Turning a handwheel must press a steriliser's lid down, and lift it 15 mm in three turns. This part links wheel, nut and lid.

Heights are from the top of the thrust washer in the lid, 30.2 mm in diameter, on which the part pushes.
- Pocket round the washer: 58.5 mm diameter, up to 10.2 mm. A retainer closes it, 6 mm thick with a 29 mm bore, fitted from above. It lifts the lid.
- Nut: Tr28 × 5, 51 mm long; its underside is at 16.2 mm with the lid raised.
- Wheel hub: 17 mm square bore, 27 mm high, underside at 111.2 mm.
- Lock rod: 6 mm, 25.5 mm off the axis. Under pressure it rises to 4 mm and must stop the wheel within 30°.

Thrust is 41 kN at the pressure test. Two hands can put 26 N·m on the wheel, also against the lock. The lid reaches 134 °C; the thread is greased. 600 a year.

I turn this from 42CrMo4 bar, then mill the square and notches and blacken it. The thinnest loaded section is the 22 mm neck above the collar: 41,000 / 380 mm² = 108 MPa, well within this steel.

The collar is 58 mm across and 10 mm thick, so it turns in its pocket with 0.2 mm of end play. It pushes on the washer and lifts by the retainer. The thread is 28 mm, so the retainer's 29 mm bore passes over it.

Twelve notches in the collar's edge give the lock a place every 30°, or 0.4 mm of lift. They are 10 mm wide, so the 6 mm rod enters easily, and they end 20.5 mm from the axis, outside the washer's face. Against the lock, 26 N·m makes 1 kN on a tooth 3.2 mm thick. Over 4 mm of rod that is 80 MPa of shear.

The thread runs 92 mm, up to a shoulder for the hub. The square above is 26 mm long, 1 mm short of the hub, so an M8 screw in its end clamps the wheel tight.

The part in CadQuery (millimetres):

```python
"""Spindle. Its zero is the collar's underside, 0.2 mm above the thrust washer's top with the lid raised.

COLLAR_Z and HUB_Z are counted from a lower zero; only their difference, 111 mm, shapes the part.
"""

from math import radians, tan
import cadquery as cq

SCREW_D = 28
COLLAR_Z, COLLAR_D, COLLAR_T, LOCK_R, LOCK_NOTCH, LOCK_NOTCHES = 76, 58, 10, 25.5, 10, 12
SQUARE = 17
HUB_Z = 187
HUB_L = 27
SCREW_FROM, SCREW_TO, SPINDLE_L = COLLAR_T + 9, HUB_Z - COLLAR_Z, HUB_Z - COLLAR_Z + HUB_L - 1
SPINDLE = [(0, 0), (COLLAR_D / 2 - 0.5, 0), (COLLAR_D / 2, 0.5), (COLLAR_D / 2, COLLAR_T), (11, COLLAR_T), (11, SCREW_FROM), (SCREW_D / 2, SCREW_FROM), (SCREW_D / 2, SCREW_TO), (11, SCREW_TO), (11, SPINDLE_L - 1), (10, SPINDLE_L), (0, SPINDLE_L)]


def turned(profile):
    return cq.Workplane("XZ").polyline(profile).close().revolve(360, (0, 0, 0), (0, 1, 0))


def tapped(d, pitch, depth, top):
    """A tapped hole down the axis from the top; its core ends in the drill's point."""
    core, end = (d - pitch) / 2, top - depth - 3 * pitch
    return turned([(0, top), (d / 2, top), (d / 2, top - depth), (core, top - depth), (core, end), (0, end - core / tan(radians(59)))])


around_square = (
    cq.Workplane("XY", origin=(0, 0, SCREW_TO))
    .circle(SCREW_D)
    .rect(SQUARE - 0.05, SQUARE - 0.05)
    .extrude(HUB_L)
)
notches = (
    cq.Workplane("XY")
    .polarArray(LOCK_R + LOCK_NOTCH / 2, 90, 360, LOCK_NOTCHES)
    .slot2D(2 * LOCK_NOTCH, LOCK_NOTCH)
    .extrude(COLLAR_T)
)

result = (
    turned(SPINDLE)
    .cut(around_square)
    .cut(tapped(8, 1.25, 16, SPINDLE_L))
    .cut(notches)
)
```
